In a wafer machine's loader and unloader, a motor-driven slide lifts a comb through a cassette. The slide is bolted to a welded steel upright by way of this part. Datum: the vertical line through the cassette's middle, and the floor.

- The upright is 60 x 60 box with corners of radius 6; its face stands 107 from the datum line.
- The slide's back must lie 95 from that line. Its body is 60 wide and reaches from 513 to 845 high.
- Four M5 x 16 screws hold it, 15 either side of the middle, at heights 640 and 790. 5 of their length lies in the slide.
- Below 513 the slide's motor stands 9.5 behind the slide's back.
- The comb travels 230 upward. Wafers have about 0.5 play each way, toward and away from the upright, in the cassette's slots.
- Peak lifting force 450 N, on the datum line.
- 24 a year.

The upright is a welded tube and can't be trusted to stand true, while the comb must stay in line with the cassette's slots. If the slide's seat leaned by 1 mm over its 327 length, the comb would drift 230/327 = 0.7 mm in one stroke, more than the wafers' play. So a flat bar of S235 is welded to the upright, and its face is milled, drilled and tapped afterwards on the finished frame.

Welded on 3 too thick, it is milled to 12. That fills the space up to the slide and lets the motor, which stands out behind, clear the upright by 2.5. The pad stops at 518 for the same motor, whose top lies at 513. A pad as long as the slide would leave no gap between the two: a bar that sits slightly low, or a weld across its foot, would keep the slide from seating. The foot at 518 leaves 5, and must stay free of weld.

The width of 45 keeps it on the flat of the tube, which is 48 between the rounded corners, and leaves room for the weld beside it.

The threads go right through. The screws reach 11 deep and end 1 short of the upright. Their load is slight: 450 N x 95 mm, taken 272 above the pad's foot, pulls the upper pair with 157 N.

The model, in build123d:

```python
"""Slide pad."""

import math
from build123d import *

NX = (-1, 0, 0)
UP = (0, 0, 1)
CUT = Mode.SUBTRACT
STANDING = (Align.CENTER, Align.CENTER, Align.MIN)
THREAD_PITCH = {3: 0.5, 4: 0.7, 5: 0.8, 6: 1, 8: 1.25, 10: 1.5, 12: 1.75, 16: 2}


class Bolts:
    """A set of like screws: the way their heads face, and the points under their heads."""
    def __init__(self, kind, d, length, out, seats):
        self.kind, self.d, self.length, self.out, self.seats = kind, d, length, out, seats


def span(middle, size):
    return middle - size / 2, middle + size / 2


POST = 60
UPRIGHT_X = (107, 107 + POST)
SLIDE_X = (60, 95)
SLIDE_Z = (513, 845)
SLIDE_SCREWS = Bolts("Cap", 5, 16, NX, [(SLIDE_X[1] - 5, y, z) for y in (-15, 15) for z in (640, 790)])


def facing(origin, way, across=None):
    """A place whose z points along way, and whose x points along across."""
    return Location(Plane(origin=origin, x_dir=across, z_dir=way))


def back(way):
    return tuple(-v for v in way)


def block(x, y, z, mode=Mode.ADD):
    with Locations((min(x), min(y), min(z))):
        Box(abs(x[1] - x[0]), abs(y[1] - y[0]), abs(z[1] - z[0]), align=Align.MIN, mode=mode)


def rod(d, length, way=UP, *starts, mode=Mode.ADD):
    with Locations(*[facing(start, way) for start in starts or [(0, 0, 0)]]):
        Cylinder(d / 2, length, align=STANDING, mode=mode)


def bore(d, length, way=UP, *starts):
    rod(d, length, way, *starts, mode=CUT)


def tapped(*sets):
    """Threads at the major diameter, or pilot holes for tapping screws."""
    for bolts in sets:
        bore(2.3 if bolts.kind == "Tapping" else bolts.d, bolts.length + math.ceil(3.5 * THREAD_PITCH.get(bolts.d, 0.5)), back(bolts.out), *bolts.seats)


with BuildPart() as pad:
    block((SLIDE_X[1], UPRIGHT_X[0]), span(0, 45), (SLIDE_Z[0] + 5, SLIDE_Z[1]))  # its foot stays clear of the slide's motor
    tapped(SLIDE_SCREWS)

result = pad.part
```
